We need a housing for the scorer of an air hockey table, one per table, 5,000 a year. It stands on the flat top of a side rail. Take x from its middle, y inward from the rail's outer edge, z up from the rail.

The flat top runs from y = 8 to about 99. Pilots for 2.9 x 13 pan-head screws are at x = ±160, y = 32, and should be entered by about 10. The cable comes up through a 20 mm hole at x = 0, y = 55.5.

The front faces the field. It frames a smoked pane, an arch 248 wide at the foot and 60 high, with a flange 259 x 63 bonded from behind. A circuit board, 200 wide and 55 high, stands 9.2 behind the pane, and a sounder must be heard.

Players look down at it, lean over it and knock it. It carries no share of the table's load.

The pane and the two screws set the length: 380 mm puts the screws outside the window, in the low ends. The shape is an arched spindle, 76 high in the middle, with no corner to catch a sleeve. It is moulded in grey ABS, 2.5 thick and open below.

The front is cut flat and leans back 8°, towards eyes above it. At the foot it stands at y = 70 and the back at y = 8, so the housing stays on the flat of the rail and covers the cable hole.

A border 1.2 proud surrounds the window. The opening is about 250 wide at the foot, a little more than the pane, and the pane's flange bonds behind it.

The screws go down wells about 7 wide at the top, which hide the heads. Their 2.5 mm floors leave 10.5 mm of screw for the rail.

Seven sound slots, 4 mm wide, are cut in the back. Slots and window run down to the foot, so the mould's core forms them without slides.

The part in CadQuery (millimetres):

```python
"""Console housing.

The origin lies on the rail's top, midway between the screws. Here y points outward: the brief's y is 32 minus this y.
"""

import math
import cadquery as cq

SHELL = 2.5
DRAFT = 1
CONSOLE_L = 390
CONSOLE_H = 76
CONSOLE_SINK = 5
CONSOLE_SCREW = 160
CONSOLE_FRONT, CONSOLE_BACK, CONSOLE_TILT, CONSOLE_R = 38, 24, 8, 5
WINDOW_W = 250
WINDOW_H = 61
CLEAR_29 = 3.2
SCREWS = [(-CONSOLE_SCREW, 0), (CONSOLE_SCREW, 0)]
TILT = math.radians(CONSOLE_TILT)
FACE = cq.Plane(origin=(0, -CONSOLE_FRONT, 0), xDir=(1, 0, 0), normal=(0, -math.cos(TILT), math.sin(TILT)))


def posts(d, height, z=0, draft=DRAFT):
    """Round bosses or cores at the screws that rise from z, or hang from it, with draft."""
    top = d / 2 - abs(height) * math.tan(math.radians(draft))
    cone = cq.Solid.makeCone(d / 2, top, abs(height), cq.Vector(0, 0, z), cq.Vector(0, 0, math.copysign(1, height)))
    return cq.Workplane("XY").pushPoints(SCREWS).eachpoint(lambda loc: cone.moved(loc))


def arch(workplane, width, height):
    """A segment of a circle on the x axis."""
    return workplane.moveTo(-width / 2, 0).threePointArc((0, height), (width / 2, 0)).close()


def above_ground():
    return cq.Workplane("XY").box(2 * CONSOLE_L, 400, 200, centered=(True, True, False))


def console_body(wall=0):
    radius = CONSOLE_H + CONSOLE_SINK
    axis = cq.Plane(origin=(0, 0, -CONSOLE_SINK), xDir=(1, 0, 0), normal=(0, 1, 0))

    def front(z):
        return -CONSOLE_FRONT + wall / math.cos(TILT) + z * math.tan(TILT)

    def back(z):
        return CONSOLE_BACK - wall - z * math.tan(math.radians(3 * DRAFT))

    slab = (
        cq.Workplane("YZ")
        .polyline([(front(-100), -100), (back(-100), -100), (back(100), 100), (front(100), 100)])
        .close()
        .extrude(CONSOLE_L, both=True)
    )
    return (
        arch(cq.Workplane(axis), CONSOLE_L - 2.9 * wall, radius - wall)
        .revolve(360, (0, 0, 0), (1, 0, 0))
        .intersect(slab)
        .faces("%PLANE")
        .edges()
        .fillet(CONSOLE_R - wall)
        .intersect(above_ground())
    )


def console_bead():
    """A raised border round the window."""
    base = cq.Workplane(FACE).workplane(offset=-1).center(0, -1)
    return arch(base, WINDOW_W + 16, WINDOW_H + 5).extrude(2.2).intersect(above_ground())


cavity = console_body(SHELL).cut(posts(11.5, -40, 40))
screw_holes = cq.Workplane("XY").pushPoints(SCREWS).circle(CLEAR_29 / 2).extrude(2 * SHELL, both=True)
window = arch(cq.Workplane(FACE).center(0, -1), WINDOW_W + 1.4, WINDOW_H + 1).extrude(SHELL + 1, both=True)
# sound slots
slots = (
    cq.Workplane("XY", origin=(0, CONSOLE_BACK, 0))
    .rarray(8, 1, 7, 1)
    .rect(4, 12)
    .extrude(20, taper=DRAFT)
)

result = (
    console_body()
    .union(console_bead())
    .cut(cavity)
    .cut(posts(7.4, -30, 30 + SHELL))
    .cut(screw_holes)
    .cut(window)
    .cut(slots)
)
```
